The foot of a clamp's pressing screw must hold wood, painted or finished metal without marking it, under as much as 880 N. It sits on a steel head 11 mm across and 2 mm thick, with edges rounded to 0.8 mm. Above that come a hexagon 8 mm across flats and 4 mm high, then a plain 6 mm neck; the thread starts 11.5 mm above the head's underside and must stay clean. Users grip the foot to stop the screw turning, and it should give a few tenths of a millimetre as the clamp snaps shut. Cutting oil and glue are common. 200,000 a year.

Oil rules out natural rubber, so I choose nitrile (NBR) at a firm 85 Shore A. It is moulded straight over the primed steel head and bonds to it. The hexagon inside takes the turning force of the fingers.

Under the head lie 3 mm of rubber, which give as the clamp closes. The face is 12.8 mm across with a 0.8 mm edge radius, which leaves a flat of about 11.3 mm: 880 N / 100 mm² = 8.8 MPa on the work. Metal bears that, but wood does not: across the grain, pine begins to crush at about 3 MPa and beech at about 7 MPa. By itself, the foot therefore dents wood at full load, pressing pine nearly three times as hard as it can bear. So I ask the clamp's designer to pack a loose steel plate with every clamp, to lay between foot and wood: 25 mm square and 3 mm thick, with rounded edges, and zinc-plated so that rust doesn't stain the wood. It brings the pressure down to 880 N / 625 mm² = 1.4 MPa, less than half of what pine bears. The screw is set 3 mm higher to make room for it.

The sides widen to 15 mm at a rim 13.5 mm up. The mould parts at this widest line, so both halves draw off freely. Above the rim a low crown rises 1 mm. Round the neck it has a recess, 8 mm across and 2.2 mm deep, where the mould closes on the plain steel and keeps rubber off the thread.

The part in CadQuery (millimetres):

```python
"""Tip."""

import math

import cadquery as cq

HEIGHT = 55
THREAD = 6
SHANK_L = 50
POINT = 0.6
BUTTON_D, BUTTON_H, BUTTON_R = 11, 2, 0.8  # a wide head with a round edge spreads the load on the rubber
HEXAGON_AF, HEXAGON_H = 8, 4  # keys the tip, by which the spindle is held
SPINDLE_L = BUTTON_H + SHANK_L
TIP_D, TIP_FACE_D, TIP_H, TIP_CROWN, TIP_R = 15, 12.8, 13.5, 1, 0.8
TIP_PAD = HEIGHT - SPINDLE_L  # the rubber under the head
THREAD_END = TIP_H + TIP_CROWN - TIP_PAD  # plain inside the tip
SEAL_D, SEAL_H = 8, 2.2  # a recess round the shank, where the mould closes below the thread


def make_spindle():
    return (
        cq.Workplane("XY")
        .circle(BUTTON_D / 2)
        .extrude(BUTTON_H)
        .edges("%CIRCLE")
        .fillet(BUTTON_R)
        .faces(">Z")
        .workplane()
        .polygon(6, HEXAGON_AF / math.cos(math.pi / 6))
        .extrude(HEXAGON_H)
        .faces(">Z")
        .workplane()
        .circle(THREAD / 2)
        .extrude(SHANK_L - HEXAGON_H)
        .faces(">Z")
        .edges()
        .chamfer(POINT)
    )


def tip_form():
    seal = THREAD_END - SEAL_H
    return (
        cq.Workplane("XZ")
        .polyline([
            (0, -TIP_PAD),
            (TIP_FACE_D / 2, -TIP_PAD),
            (TIP_D / 2, TIP_H - TIP_PAD),
            (SEAL_D / 2, THREAD_END),
            (SEAL_D / 2, seal),
            (0, seal),
        ])
        .close()
        .revolve(360, (0, 0, 0), (0, 1, 0))
        .faces("<Z")
        .edges()
        .fillet(TIP_R)
    )


result = tip_form().cut(make_spindle())
```
